Two M5 meter terminals and a rating label on top of a current transformer must be protected from tampering yet stay visible. With the housing top and the centre of the label as datum, the terminals lie 25.5 mm to each side, with 10 mm washers and screw heads up to 8.3 mm high. Between them stands a pad 36.5 mm long, 26.4 mm wide and 4.1 mm high with its label, and an M4 sealing screw with a 6.4 mm head enters its centre. Leads leave to either side, across the row of terminals, and a 1.5 mm seal wire must tie the screw to this part. The flat around the pad is 33 mm wide. It is an indoor part, flame rating V-0, with 20,000 needed a year.

Clear V-0 polycarbonate, injection moulded in a polished tool, gives both the view and the flame rating. The lid is 72 × 30 mm and 11 mm high with 1.5 mm walls, which leaves 1.2 mm above the highest screw head.

One screw holds it, so something must stop it turning. The inside is 27 mm wide at the rim and fits over the 26.4 mm pad with 0.3 mm a side.

A post of 7.5 mm runs from the ceiling down to the label, 4.1 mm above the rim. It carries the screw's force straight to the pad; without it the lid would bend.

Each long wall has an arch opposite each terminal, 7 mm wide and 8.5 mm high, so a lead can leave on either side. The arches are open to the rim, and the tool needs no slides. A 2 mm eye, 8.6 mm from the screw, takes the seal wire down inside and out by an arch.

The part in build123d (millimetres):

```python
"""Cover. Clear lid over the terminals."""

from build123d import *

DRAFT = 1
PLINTH_H = 4
TERMINAL_Y = 25.5
COVER_L, COVER_W, COVER_H, COVER_R, COVER_WALL = 72, 30, 11, 2.5, 1.5
ARCH_W, ARCH_H, POST_D = 7, 8.5, 7.5
SEAL_EYE = (5, 7)
LABEL_T = 0.1
SEAL_HOLE_D = 4.5
SEAL_WIRE_D = 2


def cover_outside():
    """The cover before it is hollowed; its rim lies on z = 0."""
    with BuildPart() as body:
        with BuildSketch():
            RectangleRounded(COVER_W, COVER_L, COVER_R)
        extrude(amount=COVER_H, taper=DRAFT)
        fillet(body.edges().group_by(Axis.Z)[-1], 0.5)
    return body.part


ceiling = COVER_H - COVER_WALL
with BuildPart() as cover:
    add(cover_outside())
    with BuildSketch():
        RectangleRounded(COVER_W - 2 * COVER_WALL, COVER_L - 2 * COVER_WALL, COVER_R - COVER_WALL)
    extrude(amount=ceiling, taper=DRAFT, mode=Mode.SUBTRACT)
    fillet(cover.edges().filter_by_position(Axis.Z, ceiling - 0.1, ceiling + 0.1), 0.5)
    # Post round the sealing screw
    with BuildSketch(Plane.XY.offset(ceiling)):
        Circle(POST_D / 2)
    extrude(amount=PLINTH_H + LABEL_T - ceiling, taper=DRAFT)
    Hole(SEAL_HOLE_D / 2)
    # Eye for the seal wire, which runs from the screw's head down through here and out by an arch
    with Locations(SEAL_EYE):
        Hole(SEAL_WIRE_D / 2)
    # Wire arches in both long walls
    with BuildSketch(Plane.YZ) as arches:
        with GridLocations(2 * TERMINAL_Y, 0, 2, 1):
            Trapezoid(ARCH_W, ARCH_H, 90 - DRAFT, align=(Align.CENTER, Align.MIN))
        fillet(arches.vertices().group_by(Axis.Y)[-1], 3.3)
    extrude(amount=COVER_W, both=True, mode=Mode.SUBTRACT)

result = cover.part
```
